- Front wall of a loader's driver's cab, part of the roll-over structure (ISO 3471).
- Datum: lower inboard corner; u outboard, v up.
- Welds to: floor at v 0; left wall at u 845; roof at v 1,538; right wall at u -650; the upright wall beside the deck at u 0 to 13, up to v 1,068; the cab's shelf over the deck, its underside at v 1,068, inboard of u 13. Inboard of u 0 the machine's deck is in the way below v 1,068.
- Door leaf outside: u 108 to 680, v 38 to 1,478, with a 15 mm seal behind its rim. Hinges at u 26, v 293 and 1,003, two M12 bolts each, 50 mm apart in height.
- Lamps at u -561 and 773, v 1,413, bolts 75 mm above and below, lead behind.
- A sensor shelf at v 1,388; leads through at u -317 and -87, v 1,443.
- The driver needs a view over boom and bucket. The seat's middle is at u 583, 260 mm behind the wall, and faces inboard; the door leaf has a pane at u 213 to 573, v 993 to 1,383.
- 60 a year.

The wall has to hold in a roll-over and yet carry a door and a window, so I make it one 12.7 mm S355 plate and cut the openings out of it. Welded posts and panels would put seams just where the frame bends. Its L-shape steps over the deck.

The doorway is 500 x 1,370 mm with 60 mm corner radii. The leaf overlaps it by 35 mm or more, enough for the 15 mm seal. Outboard of it stays a post of 203 mm, and above it 95 mm of plate up to the roof.

The 390 x 250 mm window sits below the sensor shelf, with 130 mm of plate between it and the doorway. From the seat it looks across the machine, behind the boom's pivots; boom and bucket are seen through the door's pane, which the doorway leaves clear. The hinges lie below the window, so their bolts sit in full plate. Hinges and lamps bolt into eight M12 threads in the wall itself, and four 22 mm holes pass the leads. Roll-over strength is to be tested on the whole cab.

The model, in FreeCAD:

```python
"""Cab front, laid flat with its outside up. The origin is the machine's middle at ground level: x = u + 547.3, y = v + 1057.3."""

import FreeCAD as App
import Part
from FreeCAD import Vector

UP = Vector(0, 0, 1)


def rect(x0, x1, y0, y1, r=0):
    return [(x0, y0, r), (x1, y0, r), (x1, y1, r), (x0, y1, r)]


T13 = 12.7
BAY_END = -3650
NOSE = -190
DECK_LINE = [(BAY_END, 1940), (-2520, 2080), (-1030, 2080), (NOSE, 2015)]
SILL_TOP = 1025
CAB_Y, CAB_WELL_Y, CAB_SHELF, CAB_ROOF = (-90, 1380), 560, 2125, 2595
CAB_MOUNT_H = CAB_SHELF - DECK_LINE[1][1] - T13
CAB_FLOOR = SILL_TOP + CAB_MOUNT_H
FRONT_WINDOW = rect(170, 560, 2175, 2425, 40)
DOORWAY = rect(690, 1190, 1130, 2500, 60)
DOOR_HINGES, DOOR_AXIS, LEAF_REACH = (1350, 2060), 635, 62
CAB_LAMPS = (-14, 1320)
CAB_LAMP_Z = 2470
SENSOR_SHELF, SCANNER_Y, CAMERA_Y = 2445, 460, 230  # both look over boom and bucket
SENSOR_LEADS = [(y, SENSOR_SHELF + 55) for y in (CAMERA_Y, SCANNER_Y)]
UNITS = {
    "Lamp": (75, [(y, CAB_LAMP_Z) for y in CAB_LAMPS]),
    "Door hinge": (25, [(DOOR_AXIS - LEAF_REACH, z) for z in DOOR_HINGES]),
}
LEAD_HOLE = 22


def outline(points):
    """A polygon with square corners; a third number rounds that corner."""
    corners = [Vector(p[0], p[1], 0) for p in points]
    bends = []
    for i, p in enumerate(points):
        corner = corners[i]
        r = p[2] if len(p) > 2 else 0
        back = (corners[i - 1] - corner).normalize()
        ahead = (corners[(i + 1) % len(corners)] - corner).normalize()
        middle = corner + (back + ahead) * r - (back + ahead).normalize() * r
        bends.append((r, corner + back * r, middle, corner + ahead * r))
    edges = []
    for i, (r, start, middle, end) in enumerate(bends):
        edges.append(Part.LineSegment(bends[i - 1][3], start).toShape())
        if r:
            edges.append(Part.Arc(start, middle, end).toShape())
    return Part.Face(Part.Wire(edges))


def plate(thickness, shape, holes=(), windows=()):
    """A flat plate: its outline, holes as (diameter, places), and windows as outlines."""
    part = outline(shape).extrude(UP * thickness)
    cutters = [Part.makeCylinder(diameter / 2, thickness, Vector(x, y, 0)) for diameter, places in holes for x, y in places]
    cutters += [outline(window).extrude(UP * thickness) for window in windows]
    return part.cut(cutters)


def unit_taps():
    """Where the plate is tapped for its units, above and below the middle of each."""
    return (12, [(y, z + s * reach) for reach, places in UNITS.values() for y, z in places for s in (-1, 1)])


def lead_holes():
    """The ways for the leads, behind the middle of each lamp."""
    return (LEAD_HOLE, UNITS["Lamp"][1])


(a, b), well = CAB_Y, CAB_WELL_Y - T13

result = plate(T13, [(well, CAB_FLOOR), (b + T13, CAB_FLOOR), (b + T13, CAB_ROOF), (a - T13, CAB_ROOF), (a - T13, CAB_SHELF), (well, CAB_SHELF, 15)],
               [unit_taps(), lead_holes(), (LEAD_HOLE, SENSOR_LEADS)], [FRONT_WINDOW, DOORWAY])
Part.show(result)
```
